Pins pressed through the arms of a centrifuge rotor carry a retaining ring at the back as a safeguard against creep. The ring's body is small enough to enter the pin's bore, with only its lugs to catch the edge, so a spacer is needed between it and the arm.

Measured along the pin from the arm's rear face:

- The arm has an 18 mm bore there, surrounded by a flat 21 mm in diameter.
- The pin's tail is 14 mm in diameter, with an R0.4 fillet at its foot, 0.1 mm below the face.
- The ring, DIN 471 14 × 1, stops with its near side at 6.4 mm. End play must be 0.15 to 0.65 mm.

The spacer goes on by hand over the tail. It carries the pin's thrust only if the pin creeps, but its own mass is thrown outward at up to 3750 rpm. The pin's axis passes 114 mm from the spin axis, and the arm's rear face is 78.5 mm along the pin from that nearest point. The rotor is washed, wiped with ethanol and steamed at 121 °C. Yearly need: 12,000.

This is a plain sleeve, 20 mm outside and 6 mm long.

The outside diameter has to bridge the 18 mm bore and still sit on the 21 mm flat. At 20 mm it does both, with a 0.7 mm wide land left on the arm after the edges are broken. The length leaves 0.4 mm before the ring, near the middle of the allowed play.

A 14.1 mm bore slides over the tail by hand. The 0.3 mm chamfers at both ends clear the fillet at the tail's foot.

Spin loads it lightly. It weighs about 7.5 g, so at 114 mm and 3750 rpm it presses on the tail with about 130 N, and along the pin on the ring with about 95 N. Strength does not decide the material, so I take 303 stainless, which cuts freely. The sleeve is drilled, bored, turned and parted off from bar, faced to length, then tumbled and passivated.

CAD program (FreeCAD, mm):

```python
"""Collar."""

import FreeCAD as App
import Part
from FreeCAD import Vector

TAIL_D = 14
BREAK = 0.3
COLLAR_D = 20
COLLAR_L = 6
COLLAR_BORE = TAIL_D + 0.1

collar = Part.makeCylinder(COLLAR_D / 2, COLLAR_L)
collar = collar.cut(Part.makeCylinder(COLLAR_BORE / 2, COLLAR_L + 2, Vector(0, 0, -1)))
collar = collar.makeChamfer(BREAK, [e for e in collar.Edges if isinstance(e.Curve, Part.Circle)])

result = collar
Part.show(result)
```
